- Core of a steering fin on an underwater vehicle: it takes the turning moment from the fin's shaft into the plastic body that is moulded round it.
- Datum: the shaft's axis, with heights counted from the hull's axis; x runs aft.
- The shaft ends in a 5.92 mm square from 68 to 82 mm, with an M3 thread across it at 75 mm. The fin must come off by that one screw, from the side.
- Fin body: leading edge from x −46 at height 36 to −13 at 121, trailing edge at +46, tip at 135. Its greatest thickness falls from 15.5 to 9 mm between heights 36 and 121.
- Moment up to 3 N m if one fin takes the drive's whole peak.
- Sea water, and knocks on deck.
- 240 a year.

The moment should pass from metal to metal, so the spar has an open groove, 6 mm wide, for the shaft's square. A countersunk M3 screw draws the square against the groove's floor and takes up the play. At 3 N m the flanks see at most 6 × 3,000 / (13 × 4.46²) = 70 MPa.

The web is only 3 mm thick, to leave plastic on both sides. It can't hold the whole square, so a boss of 12 × 13 mm rises 5 mm from the middle plane on the screw's side. The floor between the boss's face and the groove is 5 − 2.96 = 2.04 mm thick. The screw's countersink takes 1.76 mm of that, so only 0.28 mm of metal stays under its cone; the square backs it there, and the head, 1.86 mm high, just clears the square. The boss still lies inside the fin's 12 mm thickness there.

The web tapers with the fin and reaches to 126 mm. Six 7 mm holes let the plastic run through and lock both skins together, so the hold doesn't rest on adhesion alone.

It is milled from 6061-T6 plate, groove first, then turned over for the boss. Anodising protects it and gives the plastic a skin to bond to.

The model, in build123d:

```python
"""Fin spar."""

import math
from dataclasses import dataclass
from build123d import *

SPAR_T, SPAR_BOSS = 3, (12, 5, 13)  # the fin is moulded over a spar; its boss: length, height over the middle, span
SPAR_OUTLINE, SPAR_CORNER = ((-31, 68), (-7, 126), (18, 126), (24, 53), (8, 57), (8, 68)), 3.2
SPAR_KEY_D, SPAR_KEYS = 7, ((-17, 77), (16, 65), (14, 88), (-7, 98), (11, 106), (2, 117))  # holes that the urethane runs through
FIN_SQUARE = 6
FIN_SHAFT_TOP, FIN_SQUARE_L, FIN_SCREW_Z = 82, 14, 75
CLEARANCE = {3: 3.4, 4: 4.5, 6: 6.6}


def outline(points, plane=Plane.XY):
    """A closed sketch. A third number is the radius of the arc that leads to the point, positive clockwise."""
    with BuildSketch(plane) as sketch:
        with BuildLine():
            for a, b in zip(points, [*points[1:], points[0]]):
                if len(b) == 3:
                    RadiusArc(a[:2], b[:2], b[2])
                elif math.dist(a[:2], b) > 1e-6:
                    Line(a[:2], b)
        make_face()
    return sketch.sketch


def backwards(points):
    """The same line, run the other way."""
    back = points[::-1]
    return [back[0][:2], *((*b[:2], -a[2]) if len(a) == 3 else b[:2] for a, b in zip(back, back[1:]))]


def half_section(lines, plane=Plane.XY):
    """The sketch between a turned piece's outside and inside lines; Plane.ZX for an axis along z."""
    outside, inside = lines
    return outline([*outside, *backwards(inside or [(outside[0][0], 0), (outside[-1][0], 0)])], plane)


@dataclass(frozen=True)
class Bore:
    """A drilled hole that runs along -z of its place. A tapped one is drawn at its major diameter; one without depth is a countersink."""
    place: Location
    d: float
    depth: float
    pitch: float = 0
    sink: float = 0
    reamed: bool = False

    @property
    def drill_d(self):
        return round(self.d - self.pitch - 0.2 * self.reamed, 2)

    @property
    def drill_depth(self):
        return self.depth + 2 * self.pitch + 0.6 * self.reamed


def clear(place, d, depth, sunk=False):
    """Clearance for a screw; countersunk for ISO 10642."""
    return Bore(place, CLEARANCE[d], depth, sink=2.24 * d + 0.2 if sunk else 0)


def drill(bores):
    """Cuts these holes, with their drill points and countersinks, in the part that is being built."""
    for bore in bores:
        r, core = bore.d / 2, bore.drill_d / 2
        mouth = [(0, bore.sink / 2), (r - bore.sink / 2, r)] if bore.sink else [(0, r)]
        below = [(-bore.depth, r), (-bore.depth, core), (-bore.drill_depth, core), (-bore.drill_depth - 0.6 * core, 0)] if bore.depth else [(-bore.sink / 2, 0)]
        revolve(bore.place * outline([*mouth, *below, (0, 0)], Plane.ZX), Axis(bore.place), mode=Mode.SUBTRACT)


@dataclass(frozen=True)
class Seat:
    """A milled flat: round, or a rectangle with round corners. Its place lies on its floor; lead is a chamfer at a round one's mouth."""
    place: Location
    length: float
    width: float = 0
    corner: float = 0
    height: float = 12
    lead: float = 0


def spot_face(seats):
    for seat in seats:
        with BuildSketch(Plane(seat.place)) as sketch:
            if seat.width:
                RectangleRounded(seat.length, seat.width, seat.corner)
            else:
                Circle(seat.length / 2)
        extrude(sketch.sketch, seat.height, mode=Mode.SUBTRACT)
        if seat.lead:
            mouth = [(seat.height - seat.lead, seat.length / 2), (seat.height, seat.length / 2 + seat.lead)]
            revolve(seat.place * half_section((mouth, None), Plane.ZX), Axis(seat.place), mode=Mode.SUBTRACT)


FIN_SCREW = Pos(0, 0, FIN_SCREW_Z) * Rot(-90, 0, 0) * Pos(0, 0, SPAR_BOSS[1])
SHAFT_SQUARE = FIN_SQUARE - 0.08
SPAR_LOW = FIN_SHAFT_TOP - FIN_SQUARE_L
SPAR_GROOVE = Seat(Pos(0, SHAFT_SQUARE / 2, FIN_SCREW_Z) * Rot(90, 0, 0), FIN_SQUARE, FIN_SQUARE_L + 6, 2.2, (SHAFT_SQUARE + SPAR_T) / 2)
SPAR_BORES = [clear(FIN_SCREW, 3, 3, sunk=True), *(Bore(Pos(x, SPAR_T / 2, z) * Rot(-90, 0, 0), SPAR_KEY_D, SPAR_T + 0.5) for x, z in SPAR_KEYS)]


def spar_outline():
    with BuildSketch(Plane.XZ) as web:
        add(outline(SPAR_OUTLINE))
        fillet(web.vertices(), SPAR_CORNER)
    return web.sketch


def spar_boss():
    with BuildSketch(Plane.XZ) as boss:
        with Locations((0, SPAR_LOW)):
            RectangleRounded(SPAR_BOSS[0], SPAR_BOSS[2], 2, align=(Align.CENTER, Align.MIN))
    return boss.sketch


with BuildPart() as spar:
    extrude(spar_outline(), SPAR_T / 2, both=True)
    extrude(spar_boss(), -SPAR_BOSS[1])
    spot_face([SPAR_GROOVE])
    drill(SPAR_BORES)

result = spar.part
```
